The operator of a battery-wrapping machine cuts film by pressing a knob and drawing a knife along a rail. This part joins the knob to the blade. Heights run down from the top of the knife's holder, depths from the slider's face behind it.

- It moves 6 mm down in a channel 14.2 mm wide and 3.2 mm deep, which ends at 77 mm with 2 mm corner radii.
- The knob's M6 stud stands 7.9 mm behind the face, above the slider, whose top is at 11 mm. A bar lies 16 mm behind the face.
- The blade fits from the front. Its point rests at 79 mm, with M3 screws 16 and 23 mm above it.
- A fixed lug 2.8 mm wide, at 38 to 42 mm, seats a 3 mm return spring, 22 mm long at rest, and sets the rest position.
- The knob takes up to 30 N.
- No copper or zinc near the cells.
- Yearly need: 60.

A push from above the slider has to reach a blade in a channel only 3.2 mm deep. An L of 3 mm stainless 304 does this in one piece, laser cut, bent and tumbled, with no plating.

It is 14 mm wide, 0.1 mm clear a side. Bending swells the edges, so each is cut back 1 mm for 7.5 mm from the corner. The 71 mm leg meets the channel's end after 6 mm of travel, and 2 mm chamfers clear the corner radii there.

A window 3.3 mm wide, from 16 to 42 mm down, holds the spring above the lug. Its lower edge meets the lug at rest, so it is also the upper stop.

The 18 mm arm stays 2 mm above the slider when pressed. It is tapped M6 for the knob, and the leg M3 for the blade at 56 and 63 mm. A 30 N push on the knob's middle gives a bending stress of 30 × 9.5 / 16 = 18 MPa beside the window.

The model, in build123d:

```python
"""Blade slide. Reaches from the knob, over the slider, down to the blade.

Y runs down from the holder's top, with the slide at rest. X runs back from the leg's front, 3.1 mm ahead of the slider's face.
HOLDER_TOP, LUG_TOP and POINT_Z count up from the rail's middle, 27 mm below the holder's top; HOLDER_LOW counts down from it.
"""

from types import SimpleNamespace as Sizes
from build123d import *

POCKET_R = 2  # corners of pockets
BASE_T = 15
FOOT = Sizes(d=25, sole=21, h=20, plate=23, plate_t=2, thread=6, stud=8)
DECK = FOOT.h + BASE_T
PLATEN_T = 38
TABLE = DECK + PLATEN_T
CELL_T, STRIP_OVER = 15, 0.5  # the film is cut over a strip set a little above the cell's top
FILM_Z = TABLE + CELL_T + STRIP_OVER
FLOAT = 1.5
CROSS_Z = 142.5
HOLDER_TOP = 27
POINT_IN = 0.5
SLIDE_W, SLIDE_T, SLIDE_L, SLIDE_ARM, KNOB_IN = 14, 3, 71, 18, 11  # it runs between holder and slider
BEND_RELIEF, BEND_RELIEF_L = 1, 7.5  # each edge of the slide is cut back where the bend swells it
LUG_H = 4
LUG_TOP = -11
RETURN_FITTED = 22
RETURN_ROOM = 3.3
BLADE_HOLES = [(0, 16), (0, 23)]  # from the point
HOLDER_LOW = CROSS_Z - FILM_Z - FLOAT
POINT_Z = POINT_IN - HOLDER_LOW
RETURN_DOWN = HOLDER_TOP - LUG_TOP - RETURN_FITTED  # from the slide's top to its window
KNIFE_KNOB = Sizes(d=25, h=20, hub=14, thread=6, stud=12)
SIDES = (-1, 1)
BLADE_TAPS = [(0, HOLDER_TOP - POINT_Z - y, 0) for _, y in BLADE_HOLES]
UNDER = (Align.CENTER, Align.CENTER, Align.MAX)


def facing(normal, points):
    """Places on a face that looks along the normal."""
    return Locations(*[Plane(origin=Vector(p), z_dir=normal).location for p in points])


def blind(d, depth):
    Cylinder(d / 2, depth, align=UNDER, mode=Mode.SUBTRACT)


def angle(x_leg, y_leg, t, width, radius=0):
    """An L about its outer corner; bent ones have an inside radius."""
    with BuildPart() as ell:
        with BuildSketch() as plan:
            Rectangle(x_leg, t, align=Align.MIN)
            Rectangle(t, y_leg, align=Align.MIN)
            if radius:
                fillet(plan.vertices().sort_by_distance((t, t))[0], radius)
                fillet(plan.vertices().sort_by_distance((0, 0))[0], radius + t)
        extrude(amount=width / 2, both=True)
    return ell.part


with BuildPart() as slide:
    add(angle(SLIDE_ARM, SLIDE_L, SLIDE_T, SLIDE_W, SLIDE_T))
    chamfer(slide.edges().filter_by(Axis.X).group_by(Axis.Y)[-1], POCKET_R)
    with Locations(*[(0, 0, s * SLIDE_W / 2) for s in SIDES]):
        Box(BEND_RELIEF_L, BEND_RELIEF_L, 2 * BEND_RELIEF, align=(Align.MIN, Align.MIN, Align.CENTER), mode=Mode.SUBTRACT)
    with Locations((0, RETURN_DOWN)):
        Box(SLIDE_T, RETURN_FITTED + LUG_H, RETURN_ROOM, align=(Align.MIN, Align.MIN, Align.CENTER), mode=Mode.SUBTRACT)
    with facing((0, -1, 0), [(KNOB_IN, 0, 0)]):
        blind(KNIFE_KNOB.thread, SLIDE_T)
    with facing((-1, 0, 0), BLADE_TAPS):
        blind(3, SLIDE_T)

result = slide.part
```
